Six arms meet in the hub of a spraying drone, and this part holds the root of one arm between the hub's two flat plates. Distances run outward from the hub's centre.

- Arm: a 40 mm round tube that starts at 72 mm, its axis midway between the plates. It is laid in from above.
- Plates: 48 mm apart. Each has six 4.5 mm holes, at 84, 107.5 and 131 mm, 32 mm to each side of the arm.
- Two caps, 55 mm wide, close over the tube at 80 and 135 mm. Each has M3 screws 24 mm to each side.
- A locating screw comes up through the lower plate at 80 mm into a 3.2 mm hole in the tube.
- Load: 175 N of lift at 880 mm.
- Room: from 70 to 140.5 mm; the next arm stands at 60°.
- Spray mist and washing.
- 1,200 a year.

Lift at 880 mm levers on two caps 55 mm apart, so the outer one pulls with 175 × 800/55 = 2.5 kN. One block under both caps takes both forces and passes the arm's moment on to the plates, as a push in the upper one and a pull in the lower one: 175 × 772.5/48 = 2.8 kN, or 0.47 kN for each of a plate's six screws.

It is a 65 mm slice of 6063 profile, 72 mm wide and 48 high. At 1,200 a year the die pays, and it gives the half bore, the open top and the side grooves in one pass. Milling then opens a window from below, which leaves a 10 mm bulkhead under each cap, where the force is. Side webs of about 3 mm carry the shear between the bulkheads; over two webs 28 mm high it is only about 15 MPa.

The flanges are 10 mm thick because a blind M4 hole with its drill point runs 9.7 mm deep. The holes for the clamp screws have 11.5 mm of M3 thread, with a wider hole below so that the tap has less to cut. The block is tumbled and anodised.

The part in build123d (millimetres):

```python
"""Root saddle. The origin is on the tube's axis, 107.5 mm from the hub's centre; x runs outward and z up."""

from collections import namedtuple
from build123d import *

Bore = namedtuple("Bore", "at along d depth tapped blind", defaults=(False, False))
Z = Vector(0, 0, 1)
SIDES = (1, -1)
PITCH = {3: 0.5, 4: 0.7, 5: 0.8, 14: 1}
BASE = (Align.CENTER, Align.CENTER, Align.MIN)
TUBE_D = 40
PLATE_GAP = 48
SADDLE_L = 65
SADDLE_W = 72
SADDLE_WEB = 3
SADDLE_FLANGE = 10
BULKHEAD = 10
WINDOW_CORNER = 8
SADDLE_SCREWS = [(x, s * 32) for x in (-23.5, 0, 23.5) for s in SIDES]  # into each plate
CLAMP_SPLIT = 0.5
CLAMP_SCREW_Y = 24
CLAMP_X = [s * (BULKHEAD - SADDLE_L) / 2 for s in SIDES]
CAP_W = 55
SADDLE_HOLES = [*(Bore((x, y, u * PLATE_GAP / 2), -Z * u, 4, 6.6, True, True) for x, y in SADDLE_SCREWS for u in SIDES),
                *(Bore((x, s * CLAMP_SCREW_Y, -PLATE_GAP / 2), Z, 4.5, 12) for x in CLAMP_X for s in SIDES),
                *(Bore((x, s * CLAMP_SCREW_Y, -PLATE_GAP / 2), Z, 3, PLATE_GAP / 2 + 1, True) for x in CLAMP_X for s in SIDES),
                Bore((CLAMP_X[0], 0, -PLATE_GAP / 2), Z, 3, 6, True)]


def round_bar(d, start, end, mode=Mode.ADD, along=Z, at=(0, 0, 0)):
    with Locations(Plane(Vector(at) + along * start, z_dir=along)):
        Cylinder(d / 2, end - start, align=BASE, mode=mode)


def drill(holes):
    """Blind tapped holes run on at the core size for three pitches, and end in the drill's point."""
    for h in holes:
        round_bar(h.d, -1, h.depth, Mode.SUBTRACT, h.along, h.at)
        if h.blind:
            core, deep = h.d - PITCH[h.d], h.depth + 3 * PITCH[h.d]
            round_bar(core, 0, deep, Mode.SUBTRACT, h.along, h.at)
            with Locations(Plane(Vector(h.at) + h.along * deep, z_dir=h.along)):
                Cone(core / 2, 0, 0.3 * core, align=BASE, mode=Mode.SUBTRACT)


def saddle_section():
    with BuildSketch() as section:
        Rectangle(SADDLE_W, PLATE_GAP)
        with Locations((0, -CLAMP_SPLIT)):
            Rectangle(CAP_W + 1, PLATE_GAP, align=(Align.CENTER, Align.MIN), mode=Mode.SUBTRACT)
        with GridLocations(SADDLE_W, 0, 2, 1):
            RectangleRounded(SADDLE_W - CAP_W - 1 - 2 * SADDLE_WEB, PLATE_GAP - 2 * SADDLE_FLANGE, 2, mode=Mode.SUBTRACT)
        Circle(TUBE_D / 2, mode=Mode.SUBTRACT)
    return section.sketch


SADDLE_WINDOW = (SADDLE_L - 2 * BULKHEAD, CAP_W)

with BuildPart() as saddle:
    extrude(Plane.YZ * saddle_section(), SADDLE_L / 2, both=True)
    with BuildSketch():
        RectangleRounded(*SADDLE_WINDOW, WINDOW_CORNER)
    extrude(amount=-PLATE_GAP, mode=Mode.SUBTRACT)
    drill(SADDLE_HOLES)

result = saddle.part
```
